A rover's battery lies on a thin floor and must stay put on rough ground. One of these holds each end, so two are needed a year. Distances count from the pack's end face toward its middle.

- Pack: 90 mm wide, 75 high, 2.7 kg, with a plastic case.
- The floor has M4 holes at 9, 56 mm to each side of the pack's centre line.
- A charging terminal on the pack's top begins at 30 and must stay free.
- Load: 2 g in any direction. That is 53 N endways on one part, or 27 N of lift on each.
- The bay is dry and may reach 60 °C.
- The pack is lifted out a few times a year.

The pack has to be held endways, sideways and down, so a cap open toward the pack does all three. It is printed in PETG, which stays firm at 60 °C.

The cap reaches 18 mm over the pack and stops 12 mm short of the charging terminal. It has 0.4 mm of play at each side and at the end. In height it has none, so the pack can't lift off the floor.

Walls are 3 mm. Under 27 N of lift, the top alone sees 27 × 91 / 8 = 0.3 N m on an 18 × 3 mm strip, or 11 MPa. The end wall stiffens it further.

Feet 5 mm thick stand out on both sides, with 4.5 mm holes 112 mm apart. Printed on its end wall, the cap grows straight up and needs no support.

The model, in CadQuery:

```python
"""Battery cap. Over one end of the pack, that end on y = 0."""

import cadquery as cq

BATTERY = (90, 260, 75)
BATTERY_CAP = 18
BATTERY_SCREW = 56
CLEAR = {2.5: 2.9, 3: 3.4, 4: 4.5, 5: 5.5, 6: 6.6, 8: 9}
PRINT_PLAY = 0.4  # between a printed pocket and what it takes

half, high, end = BATTERY[0] / 2 + PRINT_PLAY, BATTERY[2], PRINT_PLAY + 3


def block(width, y, height):
    """A block on z = 0, from the open side of the cap to y."""
    return cq.Workplane("XY", origin=(0, -BATTERY_CAP, 0)).box(
        width, y + BATTERY_CAP, height, centered=(True, False, False)
    )


result = (
    block(2 * (half + 3), end, high + 3)
    .union(block(2 * (BATTERY_SCREW + 7), end, 5))
    .cut(block(2 * half, PRINT_PLAY, high))
    .pushPoints([(way * BATTERY_SCREW, BATTERY_CAP / 2) for way in (-1, 1)])
    .circle(CLEAR[4] / 2)
    .cutBlind(5)
)
```
